- Purpose: tie the foam toes of an artificial foot to its stiff wooden keel, where the foot bends.
- Datum: ankle axis at x 0, toe toward -x; mm.
- Keel: flat underside, 44 wide, front end at x -108. Two 2.1 pilot holes for 3 mm wood screws at x -69, y ±9.
- Foam upper above and foam sole below, both bonded to the piece. The foam foot ends at x -177, and the sole is 8 thick in all.
- Motion: the toes bend upward at the keel's end at every step, while up to 1000 N rolls over that edge.
- -10 to 50 °C, damp from sweat.
- 400 a year.

Foam alone would tear where it leaves the keel's hard edge, so the tie has to be strong in pull and free in bending. Fabric-reinforced rubber belting does both: the fabric takes the pull and the rubber lets it flex. A spring-steel strip would bend at the same line each step and could cut into the foam.

I cut it from 3 mm sheet, which leaves 5 mm of the sole below it. It is 40 mm wide, just inside the keel, and runs from x -160 to -58. So 50 mm lie under the keel, where the screws hold it, and 52 mm reach into the toes, bonded on both faces.

The front end is a full half round, with no corners to work loose in the foam. Two 3.2 mm holes take the wood screws, 39 mm behind the bend, where the strip lies flat on the keel.

CAD program (build123d, mm):

```python
"""Toe strip. Belting, screwed to the keel and bonded between upper and sole: it ties the foam toes to the keel where they bend."""

import math
from build123d import *

STRIP_FRONT, STRIP_BACK, STRIP_W, STRIP_T = -160, -58, 40, 3
STRIP_SCREWS = [(-69, 9), (-69, -9)]
STRIP_HOLE = 3.2
Z = Vector(0, 0, 1)


def belt(circles, plane=Plane.XZ):
    """The face inside an outline that runs round the circles on their common tangents."""
    circles = [(Vector(c[0], c[1]), c[2] if len(c) > 2 else 0) for c in circles]
    pairs = list(zip(circles, circles[1:] + circles[:1]))
    normals = [math.atan2((b - a).Y, (b - a).X) - math.acos((r - s) / (b - a).length) for (a, r), (b, s) in pairs]
    at = lambda centre, r, angle: centre + Vector(math.cos(angle), math.sin(angle)) * r
    edges = []
    for ((a, r), (b, s)), here, then in zip(pairs, normals, normals[1:] + normals[:1]):
        edges.append(Edge.make_line(at(a, r, here), at(b, s, here)))
        if s:
            sweep = math.copysign((math.copysign(1, s) * (then - here)) % math.tau, s)
            edges.append(Edge.make_three_point_arc(at(b, s, here), at(b, s, here + sweep / 2), at(b, s, then)))
    return plane * Face(Wire(edges))


def grown(circles, by):
    return [(a, b, r + by) for a, b, r in circles]


def strip_outline(by=0.0):
    return grown([(STRIP_FRONT + STRIP_W / 2, 0, STRIP_W / 2), (STRIP_BACK - 5, 5 - STRIP_W / 2, 5), (STRIP_BACK - 5, STRIP_W / 2 - 5, 5)], by)


with BuildPart() as strip:
    extrude(belt(strip_outline(), Plane.XY), amount=STRIP_T, dir=Z)
    with Locations(*STRIP_SCREWS):
        Hole(STRIP_HOLE / 2)

result = strip.part
```
